This piece closes the gear train of a micro servo and fixes the servo to its model by two screws in 4.3 mm grommets, 36 mm apart, on a mounting face at height 20.4 mm. Heights count from the underside of the servo's bottom cover and x from its middle: the seam below is at 18.6, 29.7 × 11.7 mm in outline, with guide lips 27.5 × 9.5 mm over their outer faces and four 1.6 mm thread-forming screws at 26.6 × 8.5 mm reaching 23.6. It locates a 6 × 10 × 2.5 mm ball bearing at x = 4.7, from 28.4 up, loaded sideways with 99 N, round a 6 mm hub that passes out at the top; it also steadies a 1.38 mm pin (x = -1.75, bare from 27.85 to 29.85) and a 1.18 mm pin (x = -7.5, bare from 24.2 to 25.55), clears 9.6 mm wheels on both pins up to 24.05, a 9.96 mm wheel under the bearing and, below that wheel, a 10.1 mm stop block that rises from the seam to 24.2, and carries a 9.2 × 6.2 mm label. Yearly need: 200,000.

Bearing seat, pin seats and mounting ears must hold their places to each other, so they are moulded together in PA6-GF30.

The outside is 29.7 × 11.7 mm at the seam. Walls are 1 mm, relieved to 0.8 mm beside the 9.6 mm wheels and to about 0.6 mm round the output wheel, since the width allows no more. The bearing presses into a 9.96 mm seat that runs up into an 11.2 mm boss, under a lip that holds its outer ring. A shallow relief keeps the lip off the inner ring, and the hub leaves through a 6.3 mm hole.

The pins enter blind seats of their own size with a small lead-in, a push fit, so the case goes on by hand. The screws form their threads in 1.35 mm pilot holes.

The ears are 2.1 mm thick, with 0.8 mm pockets underneath that leave a ring round each hole. A 2.6 mm slot opens each hole to the ear's end. The label lies in a 0.1 mm recess.

The part in CadQuery (millimetres):

```python
"""Top case."""

import math
import cadquery as cq

LENGTH, WIDTH, CORNER_R = 30, 12, 1
TOP_LENGTH, TOP_WIDTH = 29.7, 11.7  # at the upper seam, after the draft
LOW_SEAM, SEAM, ROOF, STEP_TOP, BOSS_TOP = 2.3, 18.6, 26.3, 30.1, 31.7
DRAFT, STEEP_DRAFT, EDGE_R, STEP_EDGE_R, BLEND_R = 0.5, 5, 0.3, 0.2, 0.3
WALL, RIB, INSIDE_R, FLOOR_R = 1, 0.8, 0.45, 0.25
KNEE_X, SLOPE = -6.4, 7  # the roof falls from here to the far end
STEP_D, BOSS_D, SMALL_BOSS_D, SPLINE_HOLE_D = 13, 11.2, 9.3, 6.3
LEDGE_TOP, LEDGE_FROM, LEDGE_TO = 27.8, (-3.2, 4.4), (1.8, 5.6)
BUMP_D, BUMP_H, NUB_X, NUB_D = 2.1, 0.35, -6.4, 1.2
DIMPLE_X, DIMPLE_D, DIMPLE_DEPTH, PIP_D = -4.2, 2.1, 0.25, 0.7
LABEL_X, LABEL_L, LABEL_W, LABEL_R, LABEL_T, LABEL_MARGIN = -10.3, 6.2, 9.2, 1, 0.1, 0.15
EAR_Z, EAR_T, EAR_SPAN, EAR_W, EAR_R = 20.4, 2.1, 40.4, 11.3, 0.8
EAR_PITCH, EAR_HOLE_D, EAR_SLOT = 36, 4.3, 2.6
EAR_POCKET_X, EAR_POCKET_L, EAR_POCKET_W, EAR_POCKET_DEPTH = 17.5, 3.8, 9.7, 0.8
EJECTOR_Y, EJECTOR_D, EJECTOR_H = 3.9, 1.2, 0.1
SCREW_PITCH_X = 26.6
SCREW_PITCH_Y = 8.5
SCREW_CLEAR_D = 1.7
PILOT_D = 1.35
PILOT_TOP = 24.2
POST_R = 1.8
FIRST_WHEEL_TIP_D = 9.6
THIRD_WHEEL_FACE = 1.3
PIN_CENTRES = 5.75
OUTPUT_CENTRES = 6.45
END_PLAY = 0.15
TIP_ROOM = 0.2
LEAD_IN = 0.1
FIRST_L, SECOND_L, THIRD_L = 3.85, 2.7, 5.1  # the compound gears, from face to face
LONG_BORE = 1.4
SHORT_BORE = 1.2
PIN_PLAY = 0.02
LONG_PIN_L = 12.2
SHORT_PIN_L = 5.2
LONG_PIN_D, SHORT_PIN_D = LONG_BORE - PIN_PLAY, SHORT_BORE - PIN_PLAY
OUTPUT_X = 4.7
LONG_PIN_X = OUTPUT_X - OUTPUT_CENTRES
SHORT_PIN_X = LONG_PIN_X - PIN_CENTRES
BEARING_Z = 28.4
BEARING_D = 10
BEARING_W = 2.5
WELL_D, BEARING_SEAT_D, RELIEF_D, RELIEF_H = 10.3, 9.96, 8.4, 0.15
MOTOR_L = 15
DECK_UNDER = LOW_SEAM + MOTOR_L
FIT = 0.1
LONG_BOSS_D = 3.2
SHORT_BOSS_D = 2.9
THRUST_H = 0.3
FLOOR = 0.35
HOOD_UNDER = 20
HOOD_TOP = 21.5
FIRST_Z, SECOND_Z = SEAM + THRUST_H, HOOD_TOP
THIRD_Z = FIRST_Z + FIRST_L
LONG_PIN_Z, SHORT_PIN_Z = DECK_UNDER + FLOOR, HOOD_UNDER + FLOOR


def level(z, x=0):
    return cq.Workplane("XY", origin=(x, 0, z))


def lean(height, angle=DRAFT):
    return height * math.tan(math.radians(angle))


def rounded(length, width, radius):
    """A rectangle with rounded corners."""
    return cq.Sketch().rect(length, width).vertices().fillet(radius).reset()


def discs(*places):
    """Discs along the x axis, each given by its x and radius, joined to one outline."""
    plan = cq.Sketch()
    for x, radius in places:
        plan = plan.push([(x, 0)]).circle(radius).reset()
    return plan.clean()


def cone(x, z, bottom_r, top_r, height):
    return cq.Solid.makeCone(bottom_r, top_r, height, cq.Vector(x, 0, z))


def roof_plane(x, below=0):
    """The sloped part of the roof, at x."""
    return level(ROOF - lean(KNEE_X - x, SLOPE) - below, x).transformed(rotate=(0, -SLOPE, 0))


def under_roof(below=0):
    """All the space of the top case, up to its roof."""
    end = LENGTH / 2 + 1
    return (
        cq.Workplane("XZ")
        .polyline([(-end, SEAM), (end, SEAM), (end, ROOF - below), (KNEE_X, ROOF - below),
                   (-end, ROOF - below - lean(KNEE_X + end, SLOPE))])
        .close()
        .extrude(WIDTH, both=True)
    )


def room_plan(length, width, inset=0):
    """The inside of a case piece, between its walls and its four screw posts."""
    x, y = length / 2 - WALL - inset, width / 2 - WALL - inset
    post_r = POST_R + inset
    px, py = SCREW_PITCH_X / 2 - post_r, SCREW_PITCH_Y / 2 - post_r
    return (
        cq.Sketch()
        .polygon([(x, -py), (x, py), (px, py), (px, y), (-px, y), (-px, py), (-x, py),
                  (-x, -py), (-px, -py), (-px, -y), (px, -y), (px, -py), (x, -py)])
        .vertices(cq.selectors.BoxSelector((-px - FIT, -py - FIT, -1), (px + FIT, py + FIT, 1)))
        .fillet(post_r)
        .reset()
        .vertices(">X or <X or >Y or <Y")
        .fillet(INSIDE_R - inset)
        .reset()
    )


def top_skin():
    """The outside of the top case."""
    foot = ROOF - 2
    walls = (
        level(SEAM)
        .placeSketch(rounded(TOP_LENGTH, TOP_WIDTH, CORNER_R))
        .extrude(STEP_TOP - SEAM, taper=DRAFT)
    )
    bosses = (
        level(foot)
        .placeSketch(discs((OUTPUT_X, STEP_D / 2), (LONG_PIN_X, SMALL_BOSS_D / 2)))
        .extrude(STEP_TOP - foot, taper=DRAFT)
    )
    step = bosses.intersect(walls).faces(">Z").edges().fillet(STEP_EDGE_R)
    # The blend round their foot keeps to the flat of the roof
    blend = (
        bosses
        .union(level(foot).box(LENGTH, LENGTH, ROOF - foot, centered=(True, True, False)))
        .edges("%CIRCLE")
        .filter(lambda e: abs(e.Center().z - ROOF) < FIT)
        .fillet(BLEND_R)
        .intersect(
            level(ROOF, KNEE_X).box(LENGTH / 2 - WALL - KNEE_X, TOP_WIDTH - 2 * (EDGE_R + FIT), WALL,
                                    centered=(False, True, True))
        )
    )
    ear_plan = (
        rounded(EAR_SPAN, EAR_W, EAR_R)
        .push([(-EAR_PITCH / 2, 0), (EAR_PITCH / 2, 0)])
        .circle(EAR_HOLE_D / 2, mode="s")
        .reset()
        .push([(-EAR_SPAN / 2, 0), (EAR_SPAN / 2, 0)])
        .rect(EAR_SPAN - EAR_PITCH, EAR_SLOT, mode="s")
        .reset()
    )
    ears = (
        level(EAR_Z)
        .placeSketch(ear_plan)
        .extrude(EAR_T, taper=2 * DRAFT)
        .faces(">Z").edges().fillet(EDGE_R / 2)
    )
    skin = (
        walls
        .intersect(under_roof())
        .edges()
        .filter(lambda e: e.BoundingBox().zmin > foot and abs(e.Center().x - KNEE_X) > 0.01)
        .fillet(EDGE_R)
        .union(step)
        .union(blend)
    )
    # Ledges between the small boss and the step
    ledges = (
        level(foot)
        .polyline([(x, -y) for x, y in (LEDGE_FROM, LEDGE_TO)] + [LEDGE_TO, LEDGE_FROM])
        .close()
        .extrude(LEDGE_TOP - foot, taper=DRAFT)
    )
    # Output boss
    boss = (
        level(STEP_TOP - EDGE_R, OUTPUT_X)
        .circle(BOSS_D / 2)
        .extrude(BOSS_TOP - STEP_TOP + EDGE_R, taper=DRAFT)
        .faces(">Z").edges().fillet(EDGE_R)
    )
    skin = skin.union(ledges).union(boss)
    # Bump over the long pin, nub at the foot of the small boss, and dimple with its pip
    skin = (
        skin
        .union(cone(LONG_PIN_X, STEP_TOP, BUMP_D / 2, BUMP_D / 2 - BUMP_H, BUMP_H))
        .union(cone(NUB_X, ROOF - BUMP_H, NUB_D / 2 + EDGE_R / 2, NUB_D / 2 - EDGE_R / 2, 2 * BUMP_H))
        .cut(cone(DIMPLE_X, STEP_TOP - DIMPLE_DEPTH, DIMPLE_D / 2 - LEAD_IN, DIMPLE_D / 2, DIMPLE_DEPTH))
        .union(cone(DIMPLE_X, STEP_TOP - DIMPLE_DEPTH, PIP_D / 2, PIP_D / 4, DIMPLE_DEPTH / 2))
    )
    # Label recess
    label = (
        roof_plane(LABEL_X, LABEL_T)
        .placeSketch(rounded(LABEL_L + 2 * LABEL_MARGIN, LABEL_W + 2 * LABEL_MARGIN, LABEL_R + LABEL_MARGIN))
        .extrude(2 * LABEL_T, taper=-2 * STEEP_DRAFT)
    )
    return skin.cut(label).union(ears)


def top_room():
    """The inside of the top case."""
    height = ROOF - SEAM
    room = (
        level(SEAM)
        .placeSketch(
            room_plan(TOP_LENGTH, TOP_WIDTH),
            room_plan(TOP_LENGTH, TOP_WIDTH, lean(height)).moved(cq.Location(cq.Vector(0, 0, height))),
        )
        .loft(ruled=True)
        .intersect(under_roof(WALL))
        .edges()
        .filter(lambda e: e.BoundingBox().zmin > EAR_Z and abs(e.Center().x - KNEE_X) > 0.01)
        .fillet(FLOOR_R)
    )
    # The walls are relieved beside the wheels, and the small boss is hollow
    relief_top = THIRD_Z + THIRD_WHEEL_FACE + END_PLAY + TIP_ROOM
    relief_r = FIRST_WHEEL_TIP_D / 2 + TIP_ROOM
    relief = (
        level(relief_top)
        .placeSketch(discs((LONG_PIN_X, relief_r), (SHORT_PIN_X, relief_r)))
        .extrude(SEAM - relief_top, taper=-DRAFT)
    )
    hollow = (
        level(STEP_TOP - WALL, LONG_PIN_X)
        .circle(SMALL_BOSS_D / 2 - WALL)
        .extrude(SEAM - STEP_TOP + WALL, taper=-DRAFT)
    )
    room = room.union(relief).union(hollow)
    # Ring round the bearing, and a boss for each pin
    long_boss, short_boss = THIRD_Z + THIRD_L + END_PLAY, SECOND_Z + SECOND_L + END_PLAY
    ring = (
        level(long_boss)
        .placeSketch(discs((OUTPUT_X, BEARING_D / 2 + RIB), (LONG_PIN_X, LONG_BOSS_D / 2)))
        .extrude(2 * WALL, taper=-2 * DRAFT)
    )
    short = (
        level(short_boss, SHORT_PIN_X)
        .circle(SHORT_BOSS_D / 2)
        .extrude(WALL + FLOOR, taper=-2 * DRAFT)
    )
    room = room.cut(ring).cut(short)
    for x, d, mouth, end in ((LONG_PIN_X, LONG_PIN_D, long_boss, LONG_PIN_Z + LONG_PIN_L),
                             (SHORT_PIN_X, SHORT_PIN_D, short_boss, SHORT_PIN_Z + SHORT_PIN_L)):
        room = (
            room
            .union(level(mouth, x).circle(d / 2).extrude(end + FIT - mouth))
            .union(cone(x, mouth, d / 2 + 1.5 * LEAD_IN, d / 2, 1.5 * LEAD_IN))
        )
    # Well for the output wheel, bearing seat, relief over the inner ring, and way out for the spline
    well_r, seat_top = WELL_D / 2, BEARING_Z + BEARING_W
    well = (
        cq.Workplane("XZ", origin=(OUTPUT_X, 0, 0))
        .polyline([(0, SEAM), (well_r + lean(BEARING_Z - SEAM), SEAM), (well_r, BEARING_Z - LEAD_IN),
                   (BEARING_SEAT_D / 2, BEARING_Z + 2 * LEAD_IN), (BEARING_SEAT_D / 2, seat_top), (RELIEF_D / 2, seat_top),
                   (RELIEF_D / 2 - RELIEF_H, seat_top + RELIEF_H), (SPLINE_HOLE_D / 2 + LEAD_IN, seat_top + RELIEF_H),
                   (SPLINE_HOLE_D / 2, seat_top + 3 * RELIEF_H), (SPLINE_HOLE_D / 2, BOSS_TOP), (0, BOSS_TOP)])
        .close()
        .revolve(360, (0, 0, 0), (0, 1, 0))
    )
    return room.union(well)


case = top_skin().cut(top_room())

# Pockets under the ears
pocket_plan = (
    cq.Sketch()
    .push([(-EAR_POCKET_X, 0), (EAR_POCKET_X, 0)])
    .rect(EAR_POCKET_L, EAR_POCKET_W)
    .reset()
    .push([(-EAR_PITCH / 2, 0), (EAR_PITCH / 2, 0)])
    .circle(EAR_HOLE_D / 2 + RIB, mode="s")
    .reset()
)
case = case.cut(level(EAR_Z).placeSketch(pocket_plan).extrude(EAR_POCKET_DEPTH, taper=2 * DRAFT))

# Pads for the ejector pins
case = case.union(
    level(EAR_Z + EAR_POCKET_DEPTH)
    .rarray(EAR_PITCH, 2 * EJECTOR_Y, 2, 2)
    .circle(EJECTOR_D / 2)
    .extrude(-EJECTOR_H)
)

# Pilot holes for the case screws
pilot_mouth = cone(0, 0, SCREW_CLEAR_D / 2, PILOT_D / 2, 3 * LEAD_IN)
case = case.cut(
    level(SEAM)
    .rarray(SCREW_PITCH_X, SCREW_PITCH_Y, 2, 2)
    .circle(PILOT_D / 2)
    .extrude(PILOT_TOP - SEAM)
).cut(
    level(SEAM)
    .rarray(SCREW_PITCH_X, SCREW_PITCH_Y, 2, 2)
    .eachpoint(lambda loc: pilot_mouth.moved(loc), True)
)

result = case
```
